Needed 100,000 times a year from a moulder without lifters, this upper half of a wafer shipping box snaps over the base's rim, holds a spring piece that pushes up with 38 N, and carries 25 N of stacked boxes. In mm from the rim's top and the box's middle, the rim is 159.1 x 140.9 outside and 1.3 thick, with 15 wide catches at x = ±16 on both long sides, undersides at -5 and tips 1 out, over pockets from which fingers must free the cover with 20 N a side. The cassette inside reaches 50.8 high, 125.8 wide and 143.3 long, with pins to 55.1 at x = ±67.25, y = -54.5; the spring piece has upright bows 2.2 thick, 6 deep and 44.8 wide at x = ±62.2, under an arc of radius 57.9 about -5.5, and must unsnap for washing; the next box's feet step up 3.2 beyond |x| 60.3, |y| 37.7, with 1.2 thick ribs in these steps at x = ±66 that reach out to |y| 40.6.

The 20 N limit shapes the skirt. Each long side has a latch 65 mm long and 1.2 mm thick between slits, but it is too short to bend by itself, so the wall above must bow. The tongue that backs the rim is therefore left out for 60 mm there. Windows for the catches go right through, so that side slides can form them without lifters. Their sills sit 0.25 mm below the catches to let them click in.

I mould it in natural PP with 1.6 mm walls. The roof arches over the spring piece, and its shoulders stop 0.3 mm above the cassette. Four pads at 58.5 mm enter the next box's feet and leave room for the pins.

Four forked clips pinch the bows. Their beads are only 0.28 mm deep, so they strip from the mould once blades behind the legs have drawn back. The sprue is cut off in a dimple in the roof.

The model, in FreeCAD:

```python
"""Cover. The hood with its stacking pads, skirt, two latches and the clips for the retainer."""

import FreeCAD as App
import Part
from FreeCAD import Vector
from math import degrees, radians, tan

WALL = 1.6
DRAFT = 0.6  # on ribs, slots and other faces that must stay nearly upright
CORNER, ROUND, COVE = 4, 2.4, 0.8  # upright corners, outside edges and inside edges of the shells
DIMPLE_BALL, DIMPLE_DEPTH = 15.875, 0.6  # gate dimples of base and cover
WAFER_R = 50
SKIRT_X, SKIRT_Y, SKIRT_R, SKIRT_H, SKIRT_DRAFT = 81.4, 72.3, 7.5, 9, 1
SEAM_PLAY, SEAM_DRAFT, SEAM_LEAD = 0.25, 2.5, 0.3  # the skirt's inside tapers from this play at its edge to none at the rim's top
SEAT_Z = 63.5  # the rim is carried up to the cover's ledge
TONGUE_X, TONGUE_T, TONGUE_H, TONGUE_PLAY, TONGUE_DRAFT = 30, 1.5, 3, 0.1, 12
LATCH_X, LATCH_T, LATCH_R, SLIT, LIP_PROUD, LIP_H = 32.5, 1.2, 1.5, 1, 0.5, 1.2
CATCH_X, CATCH_W, WINDOW_H, SILL_DROP = 16, 15, 2.8, 5
SILL_ROOM = 0.25  # the window's sill goes this far past the catch before the ledge meets the rim
RIM_T = 1.3
RAIL_Z = 6.5
HOOD_X, HOOD_Y, HOOD_DRAFT, HOOD_H = 77.4, 68.8, 4, 58.5
PAD_X, PAD_Y, PAD_DRAFT = 61.3, 41.5, 5
SHOULDER_Z, STRIP_Z, STRIP_Y, STRIP_RAMP = 52.7, 55, 52, 3
ARCH_R, CROWN_Z, ARCH_X, LEDGE_Z = 59.5, 54, 68, 47.5
LABEL_X, LABEL_SIZE, LABEL_H = 51, (14, 40), 0.3
GATE_RING_R, GATE_RING_W = 6.5, 1.2  # raised ring round the gate dimple
FORK_Y, FORK_W, FORK_T, FORK_NOSE = 14.4, 16, 1.3, 2  # clips for the retainer
FORK_BEAD, FORK_BACK, FORK_PINCH = 0.28, 50, 0.02  # the bead is as deep as will strip from the mould
AXIS_Z = 52.5
BOW_X, BOW_T, BOW_H = 62.2, 2.2, 6
WAFER_Z = RAIL_Z + AXIS_Z
ROOF_R, ROOF_Z = ARCH_R - WALL, SEAT_Z + CROWN_Z - ARCH_R - WAFER_Z  # the roof's inside, from the wafers' axis
RIM_X, RIM_Y, RIM_R = (size - WALL - SEAM_PLAY for size in (SKIRT_X, SKIRT_Y, SKIRT_R))
FAR = 100  # past every piece
X_AXIS, Y_AXIS, Z_AXIS = Vector(1, 0, 0), Vector(0, 1, 0), Vector(0, 0, 1)


def lean(height, angle):
    return height * tan(radians(angle))


def slab(x, y, z0, z1, draft, corner=0, at=(0, 0)):
    """A block of half sizes x, y at z0 that narrows by its draft on the way to z1."""
    height = abs(z1 - z0)
    x1, y1 = x - lean(height, draft), y - lean(height, draft)
    # A wedge narrows along Y, so it is turned upright
    block = Part.makeWedge(-x, 0, -y, -y1, -x1, x, height, y, y1, x1)
    block.rotate(Vector(), X_AXIS, 90 if z1 > z0 else -90)
    block.translate(Vector(at[0], at[1], z0))
    if corner:
        block = block.makeFillet(corner, [e for e in block.Edges if abs(e.tangentAt(e.FirstParameter).z) > 0.9])
    return block


def prism(points, plane="YZ", reach=FAR):
    """A polygon drawn out to both sides of its plane; a third number rounds that corner."""
    if plane == "YZ":
        normal, corners = X_AXIS, [Vector(0, p[0], p[1]) for p in points]
    else:
        normal, corners = Y_AXIS, [Vector(p[0], 0, p[1]) for p in points]
    outline = Part.makePolygon([corner - normal * reach for corner in corners + corners[:1]])
    bar = Part.Face(outline).extrude(normal * (2 * reach))
    for p, corner in zip(points, corners):
        if len(p) == 3:
            bar = bar.makeFillet(p[2], [e for e in bar.Edges if e.CenterOfMass.distanceToPoint(corner) < 0.01])
    return bar


def mirrored(points):
    """Half an outline, completed by its mirror image."""
    return points + [(-p[0], *p[1:]) for p in reversed(points)]


def barrel(radius, z, reach=FAR):
    """A cylinder along X, its seam on the side that no piece uses."""
    cylinder = Part.makeCylinder(radius, 2 * reach)
    cylinder.Placement = App.Placement(Vector(-reach, 0, z), App.Rotation(Y_AXIS, 90))
    return cylinder


def both_sides(part, normal=Y_AXIS):
    return [part, part.mirror(Vector(), normal)]


def sharp_edges(part, convex):
    """The edges at which two faces meet at an outside (or inside) angle."""
    found = []
    for edge in part.Edges:
        if edge.Degenerated:
            continue
        faces = part.ancestorsOfType(edge, Part.Face)
        if len(faces) == 2:
            middle = edge.valueAt(edge.getParameterByLength(edge.Length / 2))
            a, b = (face.normalAt(*face.Surface.parameter(middle)) for face in faces)
            if degrees(a.getAngle(b)) > 10:
                step = a - b
                step.normalize()
                if part.isInside(middle + step * 0.05, 1e-6, True) != convex:
                    found.append(edge)
    return found


def dimple(z, up, inset):
    """The dimple in which the sprue is cut off, sunk into a face at z that looks up (1) or down (-1)."""
    ball = Part.makeSphere(DIMPLE_BALL / 2 + inset)
    ball.Placement = App.Placement(Vector(0, 0, z + up * (DIMPLE_BALL / 2 - DIMPLE_DEPTH)),
                                   App.Rotation(X_AXIS, 90) * App.Rotation(Z_AXIS, 90))
    return ball


def hood(inset):
    """The cover above its skirt: the outside, or with an inset of one wall the room in it."""
    top, ledge, shoulder = HOOD_H - inset, LEDGE_Z - inset, SHOULDER_Z - inset

    below_ledge = Part.makeBox(4 * FAR, 2 * FAR, FAR + ledge, Vector(-2 * FAR, -FAR, -FAR))
    valley = prism(mirrored([(PAD_Y + inset - lean(top, PAD_DRAFT), 0), (PAD_Y + inset, top)]))
    valley = valley.cut(barrel(ARCH_R - inset, CROWN_Z - ARCH_R, 1.5 * FAR).common(below_ledge))
    valley = valley.makeFillet(COVE + inset, [e for e in valley.Edges if e.Length > FAR and e.CenterOfMass.z < ledge - 1])
    valley = valley.makeFillet(CORNER - inset, [e for e in valley.Edges if e.Length > FAR and abs(e.CenterOfMass.z - ledge) < 0.1])

    y = STRIP_Y - inset / 3
    shoulders = prism(mirrored([(y, STRIP_Z - inset, ROUND - inset), (y + STRIP_RAMP, shoulder, COVE + inset), (FAR, shoulder), (FAR, FAR)]))
    shoulders = shoulders.common(slab(PAD_X + inset, FAR, top, 0, PAD_DRAFT))

    crown = barrel(ARCH_R - inset, CROWN_Z - ARCH_R).common(
        slab(ARCH_X - inset + lean(4, PAD_DRAFT), FAR, ledge - 4, HOOD_H, PAD_DRAFT))
    crown = crown.makeFillet(ROUND - inset, [e for e in crown.Edges if not isinstance(e.Curve, Part.Line)])

    form = slab(HOOD_X - inset, HOOD_Y - inset, 0, top, HOOD_DRAFT, CORNER - inset)
    form = form.cut(valley).cut(shoulders)
    form = form.makeFillet(COVE + inset, sharp_edges(form, False))
    form = form.makeFillet(ROUND - inset, [e for e in sharp_edges(form, True) if e.CenterOfMass.z > 1])
    form = form.fuse(crown).removeSplitter()
    return form.cut(dimple(CROWN_Z, 1, inset))


def latch_openings():
    """A slit at each end of a latch and a window for each catch: all lie below the ledge, where tape put round the shut box covers them."""
    slit = prism([(LATCH_X - 2, -SKIRT_H - 1), (LATCH_X - 2, -SKIRT_H), (LATCH_X, -SKIRT_H, LATCH_R), (LATCH_X, -SLIT / 2, 0.4),
                  (LATCH_X + SLIT, -SLIT / 2, 0.4), (LATCH_X + SLIT, -SKIRT_H - 1)], "XZ", WALL)
    # The catches' seats go right through the latch, since the shop has no lifters
    x0, x1 = CATCH_X - (CATCH_W + 1) / 2, CATCH_X + (CATCH_W + 1) / 2
    z0 = -SILL_DROP - SILL_ROOM
    z1 = z0 + WINDOW_H
    window = prism([(x0, z0, 0.4), (x1, z0, 0.4), (x1, z1, 0.4), (x0, z1, 0.4)], "XZ", WALL)
    y = RIM_Y + WALL - 0.2
    return [opening.translated(Vector(0, side * y, 0))
            for opening in both_sides(slit, X_AXIS) + both_sides(window, X_AXIS) for side in (-1, 1)]


def under_roof(outline, y, width):
    """An outline of (x, depth below the roof) points, bent along the arch; from the wafers' axis."""
    points = [Vector(x, ROOF_R - depth, ROOF_Z) for x, depth in outline]
    arch = Part.Face(Part.makePolygon(points + points[:1])).revolve(Vector(0, 0, ROOF_Z), X_AXIS, 180)
    return arch.common(slab(FAR, width / 2, ROOF_R + 1, WAFER_R / 2, DRAFT, at=(0, y)))


def fork_leg():
    """One leg of a clip that hangs from the roof and snaps under the retainer's bow; from the wafers' axis."""
    face, crest = BOW_T / 2 - FORK_PINCH, BOW_H + 0.05 + lean(FORK_BEAD, 90 - FORK_BACK)
    inner, tip = face - lean(BOW_H, DRAFT), crest + FORK_NOSE
    outline = [(inner, -0.5), (face, BOW_H + 0.05), (face - FORK_BEAD, crest), (face - FORK_BEAD, crest + 0.2), (face + 0.25, tip),
               (inner + FORK_T - lean(tip, DRAFT), tip), (inner + FORK_T, -0.5)]
    return under_roof(outline, FORK_Y, FORK_W)


spread, flare = lean(SKIRT_H, SKIRT_DRAFT), lean(SKIRT_H, SEAM_DRAFT)

label = slab(LABEL_SIZE[0] / 2, LABEL_SIZE[1] / 2, LEDGE_Z, HOOD_H, 3, 2, at=(LABEL_X, 0))
ring = Part.makeCylinder(GATE_RING_R, HOOD_H - LEDGE_Z, Vector(0, 0, LEDGE_Z))
ring = ring.cut(Part.makeCylinder(GATE_RING_R - GATE_RING_W, HOOD_H - LEDGE_Z, Vector(0, 0, LEDGE_Z)))
marks = [mark.common(barrel(ARCH_R + LABEL_H, CROWN_Z - ARCH_R)) for mark in (label, ring)]

# In the middle of each long side the skirt is thinned to a latch, with a rounded lip for the fingertips along its edge
back, edge = RIM_Y + LATCH_T, SKIRT_Y + spread + LIP_PROUD
thinning = prism([(back - lean(WALL, SEAM_DRAFT), WALL), (back + flare, -SKIRT_H), (FAR, -SKIRT_H), (FAR, WALL)], reach=LATCH_X + SLIT / 2)
lip = prism([(back, -SKIRT_H), (edge, -SKIRT_H), (edge - 0.05, LIP_H - SKIRT_H, LIP_PROUD), (back, LIP_H - SKIRT_H + 0.5)], reach=LATCH_X + SLIT / 2)

# The rim runs in a groove between the skirt and a tongue, which backs the slits but leaves the wall between them free to bow
face = RIM_T + TONGUE_PLAY
tongue = slab(RIM_X - face, RIM_Y - face, 0, -TONGUE_H, TONGUE_DRAFT, RIM_R - face)
tongue = tongue.cut(slab(RIM_X - face - TONGUE_T + 0.05, RIM_Y - face - TONGUE_T + 0.05, -TONGUE_H, 0, DRAFT, RIM_R - face - TONGUE_T))
tongue = tongue.cut(slab(TONGUE_X, FAR, -TONGUE_H, 0, PAD_DRAFT))

cover = slab(SKIRT_X + spread, SKIRT_Y + spread, -SKIRT_H, WALL, SKIRT_DRAFT, SKIRT_R)
cover = cover.makeFillet(WALL, [e for e in cover.Edges if e.CenterOfMass.z > WALL - 0.01])
cover = cover.fuse([hood(0)] + marks).removeSplitter()
cover = cover.makeFillet(COVE, [e for e in sharp_edges(cover, False) if e.CenterOfMass.z < 2 * WALL])
cover = cover.cut(both_sides(thinning))
cover = cover.fuse(both_sides(lip)).removeSplitter()
cover = cover.cut(slab(RIM_X + flare, RIM_Y + flare, -SKIRT_H, 0, SEAM_DRAFT, RIM_R + flare))
seam = [e for e in cover.Edges
        if all(v.Z < 0.01 - SKIRT_H and abs(v.X) < RIM_X + flare + 0.1 and abs(v.Y) < RIM_Y + flare + 0.1 for v in e.Vertexes)]
cover = cover.makeChamfer(SEAM_LEAD, seam)
cover = cover.cut([hood(WALL)] + latch_openings())

legs = []
for side in both_sides(fork_leg()):
    for leg in both_sides(side, X_AXIS):
        legs += [leg.translated(Vector(x, 0, WAFER_Z - SEAT_Z)) for x in (-BOW_X, BOW_X)]
cover = cover.fuse([tongue] + legs).removeSplitter()

result = cover
Part.show(result)
```
